A halogen lamp in a centrifuge lid warms the sample tubes through a window as they pass beneath. Design the reflector that throws its light down and also carries the lamp holder and a thermal cut-out.

Datum: underside of the lid's roof, centre of the lamp unit; x along the lamp, mm.

- Roof: 1.5 thick, opening x -66 to 70, y ±31.5, fixing holes at (±50, ±39). You are fitted from below.
- Glass: rises to z -2.5.
- Hood above: roof at z 55, flanks at y ±43. Its fan is centred on x 6, and some of its air must reach the bulb.
- Holder: 22 diameter, two M3 screws 14 apart, leads leaving through a 6.6 nose, 4 long.
- Lamp: 150 W, 120 V, bulb 13 across, 40 to 92 from the holder's base.
- Cut-out: 130 °C, M4 stud, 16 across.

Any metal must be earthed. 300 a year.

Light that leaves the lamp upward or sideways has to be turned down to the tubes, so the reflector is a trough over the lamp. It is one blank of 1 mm aluminium 5052, laser cut, folded and polished. Polished aluminium reflects a lamp's heat well.

The trough is 124 mm long and widens from about 48 mm at the top to 60 mm at the mouth, which just passes the roof's opening. Flanges 88 mm across lie under the roof. They are 1 mm thick and take pressed studs with flush heads, which leaves 1.5 mm to the glass at its highest.

A tab folded down at each end saves separate brackets. One holds the lamp holder, with its axis at z 20, and places the bulb's middle within 3 mm of the trough's centre. The other holds the cut-out opposite the bulb's tip. Both tabs pass the opening with at least 1.5 mm to spare.

A 32 mm hole in the top, under the fan, lets air onto the bulb. A 4 mm hole takes the earth stud.

The part in OpenSCAD (millimetres):

```openscad
// Reflector.

$fn = 96;

HOOD_X = -30;
LAMP_X = -19;
LAMP_Z = 20;
REFLECTOR_L = 124;
REFLECTOR_H = 42;
FAN_X = 17;
eps = 0.1;

half = [[24, REFLECTOR_H], [30, -0.5], [44, -0.5]];
end = REFLECTOR_L / 2;

function reverse(v) = [for (i = [len(v) - 1 : -1 : 0]) v[i]];
function heading(a, b) = atan2(b.y - a.y, b.x - a.x);
function normal(h) = [-sin(h), cos(h)];

// Arc about the corner p between a and b, at distance d to the left of the middle line
function bend(a, p, b, r, d) =
    let (
        u = p - a,
        v = b - p,
        h = heading(a, p),
        turn = atan2(cross(u, v), u * v),
        s = sign(turn),
        centre = p - r * tan(abs(turn) / 2) * u / norm(u) + s * r * normal(h),
        n = ceil($fn / 4)
    )
    [for (i = [0 : n]) centre + (d - s * r) * normal(h + turn * i / n)];

function side(line, r, d) =
    let (n = len(line))
    concat(
        [line[0] + d * normal(heading(line[0], line[1]))],
        [for (i = [1 : n - 2]) each bend(line[i - 1], line[i], line[i + 1], r, d)],
        [line[n - 1] + d * normal(heading(line[n - 2], line[n - 1]))]
    );

// Section of folded sheet about its middle line; the inside radius is one thickness.
module strip(line, t) {
    r = 1.5 * t;
    polygon(concat(side(line, r, t / 2), reverse(side(line, r, -t / 2))));
}

module grid(dx, dy) {
    for (i = [-1, 1], j = [-1, 1])
        translate([i * dx / 2, j * dy / 2, 0]) children();
}

module hole(d, depth) {
    translate([0, 0, -depth - eps])
        cylinder(d = d, h = depth + 2 * eps);
}

module reflector() {
    difference() {
        union() {
            rotate([90, 0, 90])
                linear_extrude(height = 2 * end, center = true)
                    strip(concat([for (p = reverse(half)) [-p.x, p.y]], half), 1);

            // carries the lamp holder
            rotate([90, 0, 0])
                linear_extrude(height = 38, center = true)
                    strip([[end - 1, REFLECTOR_H], [end + 2, REFLECTOR_H], [end + 2, LAMP_Z - 13]], 1);

            // carries the cut-out
            rotate([90, 0, 0])
                linear_extrude(height = 24, center = true)
                    strip([[1 - end, REFLECTOR_H], [-end - 2, REFLECTOR_H], [-end - 2, LAMP_Z - 3]], 1);
        }

        // stud of the cut-out
        translate([-end - 2.5, 0, LAMP_Z + 6])
            rotate([0, -90, 0]) hole(4.5, 1);

        // fan
        translate([HOOD_X + FAN_X - LAMP_X, 0, REFLECTOR_H + 0.5]) hole(32, 1);

        grid(100, 78) hole(3, 1);

        // lamp holder
        translate([end + 1.5, 0, LAMP_Z]) rotate([0, -90, 0]) {
            for (y = [-7, 7])
                translate([0, y, 0]) hole(3.4, 1);
            hole(7, 1);  // for the holder's nose, through which its leads leave
        }

        // stud
        translate([-42, 0, REFLECTOR_H + 0.5]) hole(4, 1);
    }
}

reflector();
```
